- Floor and long sides of an IP66 terminal box on a heater for hazardous areas.
- Datum: middle of the floor's outer face; x across, z up, y out from the wall.
- Two end plates, 90 mm wide, close it; their outer faces are at z ±59. A rim with an 86 x 110 mm window is welded on at y 68.
- Behind the floor, a 1.5 mm plate brings M5 studs at (-29, 31) and (33, -43), and 3.2 mm rivets at (25, 20) and (-15, -20). Each is sealed inside by a 1 mm bonded seal.
- An M6 earth stud with a welded collar passes the right side at y 20, z 38. Rail studs are welded to the floor at x ±25.
- Load: people lift the heater by this box, which puts about 12 N·m on the floor's fixings.
- Salt air. 1,000 a year.

Every joint in a sealed box is a possible leak, so the floor and both sides are one folded sheet. That leaves only the seams of the ends and the rim to weld.

I choose 2 mm 316. It resists salt air, welds to the neighbours without a change of metal, and gives the seals and the lifting load a stiff seat. The blank is laser cut, and two bends make a U, 94 mm wide, 118 mm long and 68 mm deep. Inside, it is 90 mm wide to take the ends. The inside bend radius is 2 mm, one thickness.

The floor has only the four holes for its fixings: 5.5 mm for the studs and 3.3 mm for the rivets. The rail's studs are welded on and need none. The right side has one 6.4 mm hole for the earth stud, whose collar is welded all round.

The part in build123d (millimetres):

```python
"""Box body."""

from build123d import *

RIVET_HOLE = 3.3
M5_HOLE = 5.5
M6_HOLE = 6.4
BOX_W = 94
BOX_H = 118
BOX_D = 68
BOX_T = 2
BOX_RIVETS, BOX_STUDS = [(25, 20), (-15, -20)], [(-29, 31), (33, -43)]
BOX_EARTH_Y, BOX_EARTH_Z = 20, 38


def folded(plane, points, t):
    """The section of a folded sheet, from the corners of its middle line."""
    with BuildSketch(plane) as section:
        with BuildLine():
            FilletPolyline(*points, radius=1.5 * t)
        trace(line_width=t)
    return section.sketch


def rounds(plane, spots, d):
    """A pattern of round holes."""
    with BuildSketch(plane) as pattern:
        with Locations(*spots):
            Circle(d / 2)
    return pattern.sketch


x = (BOX_W - BOX_T) / 2
with BuildPart() as body:
    extrude(folded(Plane.XY, [(-x, BOX_D), (-x, BOX_T / 2), (x, BOX_T / 2), (x, BOX_D)], BOX_T), amount=BOX_H / 2, both=True)
    for spots, d in ((BOX_RIVETS, RIVET_HOLE), (BOX_STUDS, M5_HOLE)):
        extrude(rounds(Plane.XZ, spots, d), amount=-BOX_T, mode=Mode.SUBTRACT)
    extrude(rounds(Plane.YZ, [(BOX_EARTH_Y, BOX_EARTH_Z)], M6_HOLE), amount=BOX_W, mode=Mode.SUBTRACT)

result = body.part
```
